Between knee and ankle of a walking robot, this part is the bone of the shin. Measured down from the knee axis, the sockets of its two end fittings have a bore of 25.1 mm and run from 53 to 85 mm and from 301 to 333 mm, each with a 4 mm cross hole from side to side, at 69 and 317 mm, and a plastic cover is fixed from behind by one 2.9 mm thread-forming screw at 112 mm. When knee and ankle drives both peak, it bends fore and aft with 70 N·m at the upper socket's mouth, less further down, under 2,700 N of compression; it should be as light as possible, since it swings with every step, and 200 are needed a year.

The sockets fix the outside at 25 mm and the length at 280, so the wall is what I can choose. Drawn 7075 tube with 1.5 mm has a section modulus of 614 mm³ and an area of 111 mm². That gives 70,000 / 614 + 2,700 / 111 = 138 MPa at the socket's mouth, for 87 g. A solid bar would weigh 386 g.

The 4 mm pin holes go through from side to side, where fore-and-aft bending stresses the wall least. They are reamed in a jig, and the joints are bonded as well as pinned.

The cover's screw needs a 2.3 mm pilot hole at the back, where bending is greatest. Stress rises about threefold at the edge of such a hole, so this is the place to watch in a fatigue test.

Sawing to length and the jig are all the work it needs before anodising.

CAD program (CadQuery, mm):

```python
"""Shin tube."""

import cadquery as cq

PILOT = 2.3
TUBE, TUBE_WALL, SOCKET, TUBE_Z = 25, 1.5, 32, (-333, -53)
CROSS_PIN = (4, 30)
SHIN_BOSSES = [(24, -112), (18.5, -270)]

diameter = TUBE
ends = TUBE_Z
socket = SOCKET
pin = CROSS_PIN[0]
bosses = SHIN_BOSSES

tube = (
    cq.Workplane("XY", origin=(0, 0, ends[0]))
    .circle(diameter / 2)
    .circle(diameter / 2 - TUBE_WALL)
    .extrude(ends[1] - ends[0])
)

cross_pins = (
    cq.Workplane("YZ")
    .pushPoints([(0, ends[0] + socket / 2), (0, ends[1] - socket / 2)])
    .circle(pin / 2)
    .extrude(diameter, both=True)
)

# The screw that fixes the cover to the back of the tube.
collar_screw = (
    cq.Workplane("XZ", origin=(0, 0, bosses[0][1]))
    .circle(PILOT / 2)
    .extrude(-diameter)
)

result = tube.cut(cross_pins).cut(collar_screw)
```
